A drone's power board passes 143 A at up to 58.8 V and lies in an open-sided bay between two decks. It needs a housing that keeps damp and spray chemicals out and does not feed a fire.

- Board: 96 × 70 × 2 mm, corners of 4 mm radius. Its components are on the upper side and want as much height as the bay allows.
- Heavy leads leave from the underside. That side is sealed with a 4 mm layer of resin, poured with the assembly upside down.
- Mounting: four spacers, 22 mm high, on the lower deck, with M3 screws through them at x = ±56, y = ±19 mm from the board's middle.
- The upper deck is 20 mm above the tops of the spacers.
- One per drone, 400 a year.

Resin needs a bowl, and the leads need a way out below. An upturned box open at the bottom gives both: turned over, it holds the board and the resin while it sets.

The board drops in with 0.3 mm of play all round and rests against a ledge that overlaps its edge by 1.6 mm. It sits 4.5 mm deep, so the 4 mm of resin stays 0.5 mm short of the rim. Above the board, 11 mm remain for components.

The case is 19.5 mm high and clears the upper deck by 0.5 mm. Walls are 2 mm with 1° of draft. Lugs 3 mm thick take the four screws outside the sealed room.

PC-ABS of class V0 stops burning by itself and moulds cleanly at this wall. The mould parts at the rim and needs no slides.

The part in CadQuery (millimetres):

```python
"""Power case."""

import math
import cadquery as cq

BOARD_L = 96
BOARD_W = 70
BOARD_T = 2
BOARD_R = 4
CASE_H = 19.5
CASE_WALL = 2
CASE_PLAY = 0.3
CASE_LEDGE = 1.8
CASE_LUG = 9
CASE_LUG_T = 3
RESIN_T = 4
CASE_SCREWS = [(x, y) for x in (-56, 56) for y in (-19, 19)]
BOARD_SUNK = RESIN_T + 0.5
CLEAR = {2.5: 2.9, 3: 3.4, 4: 4.5, 6: 6.6}  # clearance holes, ISO 273 medium
DRAFT = math.tan(math.radians(1))


def board_plan(more):
    """The board's outline, so much larger all round."""
    return cq.Sketch().rect(BOARD_L + 2 * more, BOARD_W + 2 * more).vertices().fillet(BOARD_R + more).reset()


def case_body(wall):
    """The room in the power case, with a ledge for the board; with a wall, its outside."""
    ledge, top = BOARD_SUNK + BOARD_T + wall, CASE_H - CASE_WALL + wall
    body = cq.Workplane("XY")
    for low, high, more in ((0, ledge, CASE_PLAY), (ledge, top, -CASE_LEDGE)):
        height = high - low
        part = (
            cq.Workplane("XY", origin=(0, 0, low))
            .placeSketch(
                board_plan(more + wall + height * DRAFT),
                board_plan(more + wall).moved(cq.Location((0, 0, height))),
            )
            .loft(ruled=True)
        )
        body = body.add(part) if low == 0 else body.union(part)
    return body


lugs = (
    cq.Workplane("XY")
    .pushPoints([(0, -CASE_SCREWS[-1][1]), (0, CASE_SCREWS[-1][1])])
    .slot2D(2 * CASE_SCREWS[-1][0] + CASE_LUG, CASE_LUG)
    .extrude(CASE_LUG_T, taper=2)
)
screw_holes = cq.Workplane("XY").pushPoints(CASE_SCREWS).circle(CLEAR[3] / 2).extrude(CASE_LUG_T)

result = case_body(CASE_WALL).union(lugs).cut(case_body(0)).cut(screw_holes)
```
